- Covers one end of a rail vehicle whose end wheels rise and fall.
- Datum: x from the middle, z above rail level, depth inward from the outer face.
- Wheels: 140 mm, centres at x ±340, z 70 to 110, in the panel's plane.
- Tow eye behind x 0, z 44 to 84, 45 wide.
- Sensor behind z 150: lenses 14 high, 70 wide at x 0 and 40 wide at x ±66; M4 threads at x ±100.
- Stop button: 56 mm well at x 75, z 95; M4 threads at (102, 68) and (48, 122).
- Lifting posts, 25.4 by 72 deep, pass the top at x ±213.7, depth 223.
- Wall top at z 200.1: M5 threads at x ±130 and ±360, depth 121.9.
- Hatch from depth 246; deck down to z 207; corner covers beyond x ±447 up to z 165, sloping in to ±396 at z 190 and above.
- Lift gears turn under the top at x ±72, depth 217 to 245, up to z 195.
- Drives inside need air. Dry store, 300 a year, no press dies.

Nearly everything behind this panel moves or looks out, so the laser does most of the work. The sheet is 1.9 mm DC01, cut flat, bent to face, bevel and top flange, and powder coated.

The wheel openings have a radius of 73 mm round the raised wheel and run open to the lower edge, so a wheel can drop without touching. The tow window is 60 mm wide and reaches up to z 106, so that a hook finds the eye at either height.

The flange reaches in to depth 245. Its post slots give 4 mm all round and are open at the inner edge, where the hatch completes them. Seven slots of 70 x 6 mm on each side let air in.

The flange overhangs its screws by 123 mm toward the hatch. A hand pressing there will bend it, and the lift gears turn 5 mm below its edge. A strip 200 mm wide gives 2.6 mm for 100 N, so about 190 N, a person leaning, brings it down onto the teeth. It springs clear when let go, which I accept for a cover, but only if nobody leans there while the lift runs.

The model, in CadQuery:

```python
"""End panel."""

import math
import cadquery as cq

LENGTH = 1100
WIDTH = 980
HOOD_EDGE, HOOD_TOP = 57, 202
SKIN, SKIN_BEND, SEAM = 1.9, 2, 1
BEVEL_HIGH, BEVEL_DEEP = 12, 25
CORNER = 43  # cut off each corner at 45 degrees
FACET_FOOT, FACET_REACH = 165, 76  # the sloping facet above it: where it starts, and how far it runs along a face
ARCH = 73
HATCH_HALF = 304
WHEEL_D = 140
AISLE_Z, AISLE_OUT = WHEEL_D / 2, 552
AISLE_Y = 340
CARTRIDGE_SEAT = 59
PLATE = 12.7
CARRIER_T = 19.05
CARRIER_OUT = AISLE_OUT - CARTRIDGE_SEAT
CARRIER_IN = CARRIER_OUT - CARRIER_T
GUIDE_HIGH = 40
RAIL_SEAT = 0.5
END_OUT = CARRIER_IN - GUIDE_HIGH + RAIL_SEAT
TOW_Z = 44
TOW_WINDOW = (60, 44)
END_SCREW_Y = (-360, -130, 130, 360)
MODULE = 3
SMALL, LARGE = 20, 48
SMALL_R = MODULE * SMALL / 2
LARGE_R = MODULE * LARGE / 2
DECK_Y = 2 * LARGE_R + SMALL_R
CHANGE_STROKE = 40
RACK_T = 25.4
POST_X = 327
POST_HEAD_W = 72
POST_Y = DECK_Y + SMALL_R - MODULE + RACK_T / 2
END_STOP_AT = (75, 95)
END_STOP_SCREWS = [(27, -27), (-27, 27)]
STOP_WELL = 56
END_SENSOR_Z = 150
END_SENSOR_SCREWS = 200
END_WINDOWS = [(0, 70), (-66, 40), (66, 40)]
CLEAR = {3: 3.4, 4: 4.5, 5: 5.5, 6: 6.6, 8: 9, 10: 11, 12: 13.5}


def grid(across, along, at=(0, 0)):
    return [(at[0] + i * across / 2, at[1] + j * along / 2) for i in ((-1, 1) if across else (0,)) for j in ((-1, 1) if along else (0,))]


def both_sides(right):
    """A symmetric outline from its right half, listed upward."""
    return right + [(-x, y) for x, y in reversed(right)]


FACET_SLOPE = (HOOD_TOP - FACET_FOOT) / FACET_REACH
BEVEL_SHORT = CORNER + (HOOD_TOP - BEVEL_HIGH - FACET_FOOT) / FACET_SLOPE + 1.5 * SEAM  # of the full length, at each end
END_MID = END_OUT - PLATE / 2
POST_SLOT = (POST_HEAD_W + 8, RACK_T + 8)


def hood_panel(length, reach):
    """Face, bevel and top flange, which reaches so far in."""
    side, half = length / 2 - CORNER - SEAM, length / 2 - BEVEL_SHORT
    # tangents of half the bend angles, below and above the bevel
    low = math.tan(math.atan2(BEVEL_DEEP, BEVEL_HIGH) / 2)
    high = math.tan(math.atan2(BEVEL_HIGH, BEVEL_DEEP) / 2)
    bevel_foot = HOOD_TOP - BEVEL_HIGH
    outer = [(0, bevel_foot), (BEVEL_DEEP, HOOD_TOP)]
    inner = [(SKIN, bevel_foot - SKIN * low), (BEVEL_DEEP + SKIN * high, HOOD_TOP - SKIN)]

    def corners(points):
        first, second = [cq.selectors.NearestToPointSelector((0, y, z)) for y, z in points]
        return first + second

    sheet = (
        cq.Workplane("YZ")
        .polyline([(0, HOOD_EDGE), *outer, (reach, HOOD_TOP), (reach, HOOD_TOP - SKIN), *reversed(inner), (SKIN, HOOD_EDGE)])
        .close()
        .extrude(half, both=True)
        .edges(corners(outer))
        .fillet(SKIN_BEND + SKIN)
        .edges(corners(inner))
        .fillet(SKIN_BEND)
    )
    face_top = bevel_foot - (SKIN_BEND + SKIN) * low
    face = (
        cq.Workplane("XZ")
        .polyline(both_sides([(side, HOOD_EDGE), (side, FACET_FOOT - 1.5 * SEAM), (half, face_top)]))
        .close()
        .extrude(-SKIN)
    )
    return sheet.union(face)


# arches for the raised aisle wheels, windows for sensor, lamps, stop button and tow eye, vents
openings = (
    cq.Workplane("XZ")
    .pushPoints(grid(2 * AISLE_Y, 0))
    .slot2D(2 * (AISLE_Z + CHANGE_STROKE + ARCH), 2 * ARCH, 90)
    .extrude(-SKIN)
    .pushPoints(grid(END_SENSOR_SCREWS, 0, (0, END_SENSOR_Z)))
    .circle(CLEAR[4] / 2)
    .extrude(-SKIN)
    .pushPoints([END_STOP_AT])
    .circle(STOP_WELL / 2)
    .extrude(-SKIN)
    .pushPoints([(END_STOP_AT[0] + x, END_STOP_AT[1] + z) for x, z in END_STOP_SCREWS])
    .circle(CLEAR[4] / 2)
    .extrude(-SKIN)
    .pushPoints([(x + 14 * i, z) for x, z in grid(380, 0, (0, 120)) for i in range(-3, 4)])
    .slot2D(70, 6, 90)
    .extrude(-SKIN)
)
tow_window = (
    cq.Workplane("XZ")
    .rect(TOW_WINDOW[0], 2 * (TOW_Z + CHANGE_STROKE) + TOW_WINDOW[1])
    .extrude(-SKIN)
    .edges("|Y")
    .fillet(10)
)

panel = hood_panel(WIDTH, LENGTH / 2 - HATCH_HALF - SEAM).cut(openings).cut(tow_window)
for x, wide in END_WINDOWS:
    window = cq.Workplane("XZ").center(x, END_SENSOR_Z).rect(wide + 1, 15).extrude(-SKIN).edges("|Y").fillet(3)
    panel = panel.cut(window)

post_slots = (
    cq.Workplane("XY", origin=(0, 0, HOOD_TOP))
    .pushPoints(grid(2 * POST_Y, 0, (0, LENGTH / 2 - POST_X)))
    .rect(POST_SLOT[1], POST_SLOT[0])
    .extrude(-SKIN)
    .edges("|Z")
    .fillet(4)
)
end_screws = (
    cq.Workplane("XY", origin=(0, 0, HOOD_TOP))
    .pushPoints([(y, LENGTH / 2 - END_MID) for y in END_SCREW_Y])
    .circle((CLEAR[5] + SEAM) / 2)
    .extrude(-SKIN)
)

result = panel.cut(post_slots).cut(end_screws)
```
